- A pin that keys a small gear housing to the aluminium part that carries it. With a bolt 8.5 or 9.6 mm away, it passes on the joint's torque.
- Datum: the housing's side face.
- Inward: a reamed 2.0 mm hole in stainless steel. A gearmotor's nose lies 2.5 mm below the face and must not be touched.
- Outward: a slot 2.42 mm wide in the aluminium (7075-T6), which starts 0.05 mm from the face and is at least 2.1 mm deep, measured from the face. In most of the parts the corners at its end are rounded to 1.1 mm, so that its sides are straight only as far as 1.3 mm from the face. The housing slides in along it, or enters it end on.
- Shear: 313 N at the large joints' peak (3.0 N m over 9.6 mm), reversing.
- It must stay in the housing when that is taken out.
- 1,900 a year.

The depth limit decides the shape. A plain pin could be pressed too far and reach the gearmotor, so this one has a head that stops on the housing's face. The 2.4 mm shank then always ends 0.1 mm short of the nose.

The shank is 2.015 mm in diameter, an interference of 0.015 mm, so the pin stays with the housing. At the face it carries 313 N / 3.19 mm² = 98 MPa in shear, light work for 42CrMo4. The load also bends it there. It acts in the middle of the slot's straight sides, 0.675 mm from the face: 313 × 0.675 / 0.803 mm³ = 263 MPa. Quenched and tempered, the steel yields at about 900 MPa.

The head is 2.4 mm in diameter and stands 1.5 mm proud, so that its full diameter ends where the slot's straight sides do, 1.3 mm from the face. At 1.9 mm proud it wouldn't go into the slots with rounded corners: 1.7 mm from the face, where its chamfer would start, they leave 2.27 mm for its 2.4 mm.

Between those sides it has 0.02 mm of play. A round head touches a flat side along a line, here 1.25 mm long, and Hertz's formula gives about 2,000 MPa at the peak load. 7075-T6 yields there from about 900 MPa, so the head beds itself in: at a hardness of 1,500 MPa the dent is 313 / (1.25 × 1,500) = 0.17 mm wide and 0.003 mm deep. With one in each side the play grows to about 0.026 mm, and wear under the reversing load adds to it. A 0.2 mm chamfer helps it into the slot, and a slimmer one leads the shank into its hole. It is a round, stepped piece, turned from bar.

The model, in FreeCAD:

```python
"""Headed dowel."""

import FreeCAD as App
import Part
from FreeCAD import Vector

DOWEL_D, DOWEL_PRESS, DOWEL_SHANK = 2, 0.015, 2.4  # pressed in as far as its head, it ends short of the reducer's nose
DOWEL_HEAD, DOWEL_PROUD, DOWEL_CHAMFER = 2.4, 1.5, 0.2  # the head's full diameter ends where the slot's straight sides do


def turned(*corners):
    """Revolves a profile in (r, z) about Z."""
    points = [Vector(r, 0, z) for r, z in corners]
    profile = Part.Face(Part.makePolygon(points + points[:1]))
    return profile.revolve(Vector(0, 0, 0), Vector(0, 0, 1), 360)


def dowel_outline(head, proud):
    """From the end of the head, over the face that it is pressed home on, to the end of the shank."""
    r, edge = (DOWEL_D + DOWEL_PRESS) / 2, DOWEL_CHAMFER
    return [(head / 2 - edge, proud), (head / 2, proud - edge), (head / 2, 0), (r, 0), (r, edge - DOWEL_SHANK), (r - edge / 2, -DOWEL_SHANK)]


head = DOWEL_HEAD
proud = DOWEL_PROUD

result = turned((0, proud), *dowel_outline(head, proud), (0, -DOWEL_SHANK))
Part.show(result)
```
